Between neighbouring poles of a 240 V, 600 A switch plug a wall is needed, so that arc gas or a loose cable strand cannot pass from phase to phase; a plug has two, or 800 a year. With x from the switch shaft toward the line end and y from the steel back, an insulating board 8 mm thick has its top at y = 26, its far edge at x = -444 and a 2.3 mm slot from x = -349 to its near edge at -314, and 1 mm of lining covers the back there; at the line end a shield, fitted later, has its underside at y = 106.5 and a 2.3 mm slot from x = 56 to 157. The shaft lies at y = 94.5 in a square sleeve of 32 mm that turns, and enters from the front after the wall; the cover is at y = 208.5, the wall bears only its own weight, and the room is at 40 °C.

The two slots decide the thickness: 2 mm sheet, with 0.3 mm of play. GPO-3 laminate resists tracking. It is routed, as a laser would char the edges.

The wall drops in from the front and needs no screws. At the load end it lies on the board, with a hook 8 mm deep over the far edge. From x = -348 it passes down through the slot to the lining. At the line end a tail 12 mm long stops at y = 106.5, under the shield, which then keeps the wall from coming out.

The shaft goes in later, so its opening is a slot 52 mm wide, open to the front. Its round end is centred on the shaft. The sleeve's corners turn at a radius of 22.6 mm and clear it by 3.4 mm. In front of the sleeve the slot alone would leave a hole 52 mm wide and at least 85 mm high, through which gas or a strand could pass from phase to phase. So the wall has four 4.5 mm holes, at x = -36 and 36 and y = 130 and 192, for a closing plate of the same sheet, 92 mm wide and 108 mm high with a half-round notch of 52 mm over the sleeve, which nylon M4 screws and nuts hold once the shaft is in. The plate is a piece of its own, and one is asked for with each wall. Round the sleeve, the play that it turns in stays open to gas or a strand: 3.4 mm at its corners and 10 mm at its flats.

The front edge stands 6 mm short of the cover. A router cannot cut a sharp inside corner, so 4 mm reliefs at the three steps let the wall seat squarely.

CAD program (FreeCAD, mm):

```python
"""Barrier. Here x runs from the load end of the case and y from its duct side:
the shaft is at x = 744, y = 146, and the steel back's inner face at y = 51.5."""

import FreeCAD as App
import Part
from FreeCAD import Vector

DEPTH = 260
T = 1.5
RECESS_Y = 50
SHIELD_Y = 158
AXIS_X = 744
AXIS_Y = 146
BASE_H = 26
DECK = RECESS_Y + T + BASE_H - AXIS_Y
LOAD_X = (300, 430)
LOAD_T = 8
LINER_T = 1
BARRIER_T = 2
BARRIER_X = (396, 900)


def span(x0, x1, y0, y1):
    """A plate between its edges."""
    return Part.makeBox(x1 - x0, y1 - y0, BARRIER_T, Vector(x0, y0, -BARRIER_T / 2))


def circle(d, x, y, seam=0):
    """A round cutter, with its seam turned to an angle."""
    cutter = Part.makeCylinder(d / 2, BARRIER_T, Vector(x, y, -BARRIER_T / 2))
    cutter.rotate(Vector(x, y, 0), Vector(0, 0, 1), seam)
    return cutter


floor, front, deck, (x0, x1) = RECESS_Y + T + LINER_T, DEPTH - 6, AXIS_Y + DECK, BARRIER_X

piece = span(x0, x1, floor, front).multiFuse([
    span(LOAD_X[0] - 14, x0, deck, front),
    span(LOAD_X[0] - 14, LOAD_X[0] - 0.2, deck - LOAD_T, front),  # hooks over the insulating board's far edge
    span(x1, x1 + 12, floor, SHIELD_Y),
]).removeSplitter()

# corner reliefs, each with its seam in the open corner
for x, y, seam in [(LOAD_X[0] - 0.2, deck, -45), (x0, deck, 225), (x1, SHIELD_Y, 45)]:
    piece = piece.cut(circle(4, x, y, seam))

# slot, round at the axis and open at the front
piece = piece.cut(circle(52, AXIS_X, AXIS_Y, 90))
piece = piece.cut(span(AXIS_X - 26, AXIS_X + 26, AXIS_Y, front + 10))

# screw holes for the plate that closes the slot once the shaft is in
for x in (AXIS_X - 36, AXIS_X + 36):
    for y in (RECESS_Y + T + 130, RECESS_Y + T + 192):
        piece = piece.cut(circle(4.5, x, y))

result = piece.removeSplitter()
Part.show(result)
```
